Design the base of an outdoor fan vent, 50,000 a year, to which everything else is fixed; measure from the middle of its lower edge, at the back. A 102.6 mm pipe passes through it, centred 71.5 mm up, with a 113 mm lip, 0.5 mm thick, on the front; it carries 100 N either way along its axis, and its four 3.3 mm rivet holes lie 14 mm behind the back, at top, bottom and sides. The pipe, and whatever holds it behind the plate, enters a 108 mm wall hole. A flap with a 4.2 mm bead turns on an axis 126 mm up and 3.7 mm forward, with 8 mm slots 33 mm either side. Mesh of 6.35 mm pitch, centred 69 mm up with a wire crossing there, lies level on the lip, and a hood grips 10 mm of the side and top edges. The unit hangs outdoors on four No. 8 screws, and water must not pass behind it.

The plate has to hold a pipe, mesh, flap and hood, so I make it from one piece of 0.6 mm galvanised steel in a progressive die.

The port is 103.6 mm, 0.5 mm clear of the pipe all round. Its waste metal gives four tabs, 19 mm wide, bent back to touch the pipe. Their corners at the root measure 106.7 mm across, inside the 108 mm hole. Their holes are 3.6 mm, wider than the pipe's, because the bends scatter.

The top edge folds forward and flat. Two 7 mm lugs hang from it and curl into 5.0 mm eyes round the flap's bead, so no window is cut behind the hinge. A notch in the fold clears the pipe's lip.

Four pads rise 0.5 mm, level with the lip, to carry the mesh. Each is centred on a mesh opening, so the lower two can also take wall screws. The upper screws pass through the fold. A 4 mm hole near each side edge lets the hood's hem be locked.

The hood's hem, 0.6 mm thick, holds the plate off the wall, and the 5 mm screw holes leave 0.4 mm round a No. 8 screw, so a vent hung dry would let water pass behind. I therefore have it sealed to the wall with neutral-cure outdoor sealant, since the acid-cure kind attacks zinc. The sheet packed with each vent tells whoever hangs it to put a dab in each screw hole before the screw goes in, then to run a 5 mm bead along the top and both sides, where the edge meets the wall; the lower edge stays open to drain.

The model, in FreeCAD:

```python
"""Wall plate. The origin is the middle of the lower edge, at the back."""

import math

import FreeCAD as App
import Part
from FreeCAD import Vector

T, PIPE_T = 0.6, 0.5  # stock sheets at the two ends of 26 gauge, which is 0.55 with its zinc
BEND_R = 0.6
RELIEF = 1  # slot or land beside a bend
BORE = 101.6
PIPE_R = BORE / 2 + PIPE_T
LIP_BEND_R = 0.5
PLATE_W, PLATE_H = 157, 143
PORT_Z = PLATE_H / 2
PORT_D = 2 * (PIPE_R + LIP_BEND_R)  # the pipe passes through
TOP_W, TOP_Z = 126, 144  # the top edge is folded forward, and the hood is hemmed over it
FOLD_GAP_W, FOLD_GAP_Z = 36, 129  # cut-out in the fold, for the pipe's lip
TABS, TAB_W, TAB_L, TAB_CORNER = 4, 19, 23.5, 3
TAB_ROOT = PIPE_R + T + BEND_R + RELIEF
SCREW_D, SCREW_Y, SCREW_Z = 5, 52, 139  # four No. 8 wall screws: two in the top hem, two through the screen's lower pads
BUTTON_D = 4
BUTTON_Y = 73.5
RIVET_X = 14
TAB_HOLE = 3.6
EYE_R, EYE_CURL, LUG_W, LUG_Y = 2.5, 300, 7, 33
HINGE_X, HINGE_Z = 2 * T + EYE_R, 126
MESH = 6.35
SCREEN_Z = 69
PAD_D, PAD_AT = 10, 7.5 * MESH  # a pad under each corner, as high as the pipe's lip and centred on an opening
HEM_W = 10

X_AXIS = Vector(1, 0, 0)


def on_eye(radius, curl):
    """Point on the hinge eye, by the angle that the sheet has curled."""
    angle = math.radians(180 + curl)
    return Vector(HINGE_X + radius * math.cos(angle), 0, HINGE_Z + radius * math.sin(angle))


def on_bend(radius):
    """Point halfway round the bend of a tab."""
    d = radius * math.sqrt(0.5)
    return Vector(-BEND_R + d, 0, TAB_ROOT - RELIEF - d)


def line(*points):
    """Polyline through (x, z) points."""
    return Part.makePolygon([Vector(x, 0, z) for x, z in points])


def extrude(parts, width):
    """Solid from a closed XZ profile, centred on y = 0."""
    face = Part.Face(Part.Wire(parts))
    face.translate(Vector(0, -width / 2, 0))
    return face.extrude(Vector(0, width, 0))


tab = extrude(
    [
        line((0, TAB_ROOT - RELIEF), (0, TAB_ROOT), (T, TAB_ROOT), (T, TAB_ROOT - RELIEF)),
        Part.Arc(
            Vector(T, 0, TAB_ROOT - RELIEF), on_bend(BEND_R + T), Vector(-BEND_R, 0, PIPE_R)
        ).toShape(),
        line((-BEND_R, PIPE_R), (-TAB_L, PIPE_R), (-TAB_L, PIPE_R + T), (-BEND_R, PIPE_R + T)),
        Part.Arc(
            Vector(-BEND_R, 0, PIPE_R + T), on_bend(BEND_R), Vector(0, 0, TAB_ROOT - RELIEF)
        ).toShape(),
    ],
    TAB_W,
)
corners = [
    e
    for e in tab.Edges
    if e.CenterOfMass.x < -TAB_L + 0.01 and abs(e.CenterOfMass.y) > TAB_W / 2 - 0.01
]
tab = tab.makeFillet(TAB_CORNER, corners)
tab = tab.cut(Part.makeCylinder(TAB_HOLE / 2, 4 * T, Vector(-RIVET_X, 0, PIPE_R - 2 * T)))

# the fold and its two lugs
edge = extrude(
    [
        line((T, PLATE_H), (0, PLATE_H), (0, TOP_Z)),
        Part.Arc(Vector(0, 0, TOP_Z), Vector(T, 0, TOP_Z + T), Vector(2 * T, 0, TOP_Z)).toShape(),
        line((2 * T, TOP_Z), (2 * T, HINGE_Z + RELIEF), (T, HINGE_Z + RELIEF), (T, PLATE_H)),
    ],
    TOP_W,
)
edge = edge.cut(
    Part.makeBox(
        2 * HINGE_X, FOLD_GAP_W, HEM_W, Vector(-HINGE_X, -FOLD_GAP_W / 2, FOLD_GAP_Z - HEM_W)
    )
)
lug = extrude(
    [
        line((2 * T, HINGE_Z), (2 * T, HINGE_Z + RELIEF), (T, HINGE_Z + RELIEF), (T, HINGE_Z)),
        Part.Arc(
            Vector(T, 0, HINGE_Z), on_eye(EYE_R + T, EYE_CURL / 2), on_eye(EYE_R + T, EYE_CURL)
        ).toShape(),
        Part.makePolygon([on_eye(EYE_R + T, EYE_CURL), on_eye(EYE_R, EYE_CURL)]),
        Part.Arc(
            on_eye(EYE_R, EYE_CURL), on_eye(EYE_R, EYE_CURL / 2), Vector(2 * T, 0, HINGE_Z)
        ).toShape(),
    ],
    LUG_W,
)
edge = edge.multiFuse([lug.translated(Vector(0, y, 0)) for y in (-LUG_Y, LUG_Y)])

plate = Part.makeBox(T, PLATE_W, PLATE_H, Vector(0, -PLATE_W / 2, 0))
plate = plate.cut(Part.makeCylinder(PORT_D / 2, T, Vector(0, 0, PORT_Z), X_AXIS))
for y in (-BUTTON_Y, BUTTON_Y):
    plate = plate.cut(Part.makeCylinder(BUTTON_D / 2, T, Vector(0, y, PORT_Z), X_AXIS))
slot_w = TAB_W + 2 * RELIEF
for w, h in ((2 * TAB_ROOT, slot_w), (slot_w, 2 * TAB_ROOT)):
    plate = plate.cut(Part.makeBox(T, w, h, Vector(0, -w / 2, PORT_Z - h / 2)))
for i in range(TABS):
    plate = plate.fuse(
        tab.rotated(Vector(0, 0, 0), X_AXIS, 360 / TABS * i).translated(Vector(0, 0, PORT_Z))
    )

# round embosses: what they add to the front, and what they take away at the back
pads = [
    Part.makeCone(PAD_D / 2 + PIPE_T, PAD_D / 2, PIPE_T, Vector(T, y, SCREEN_Z + z), X_AXIS)
    for y in (-PAD_AT, PAD_AT)
    for z in (-PAD_AT, PAD_AT)
]
for pad in pads:
    plate = plate.fuse(pad).cut(pad.translated(Vector(-T, 0, 0)))

plate = plate.fuse(edge).removeSplitter()
for y, z in (
    (-SCREW_Y, SCREW_Z),
    (SCREW_Y, SCREW_Z),
    (-PAD_AT, SCREEN_Z - PAD_AT),
    (PAD_AT, SCREEN_Z - PAD_AT),
):
    plate = plate.cut(Part.makeCylinder(SCREW_D / 2, HINGE_X, Vector(0, y, z), X_AXIS))

result = plate
Part.show(result)
```
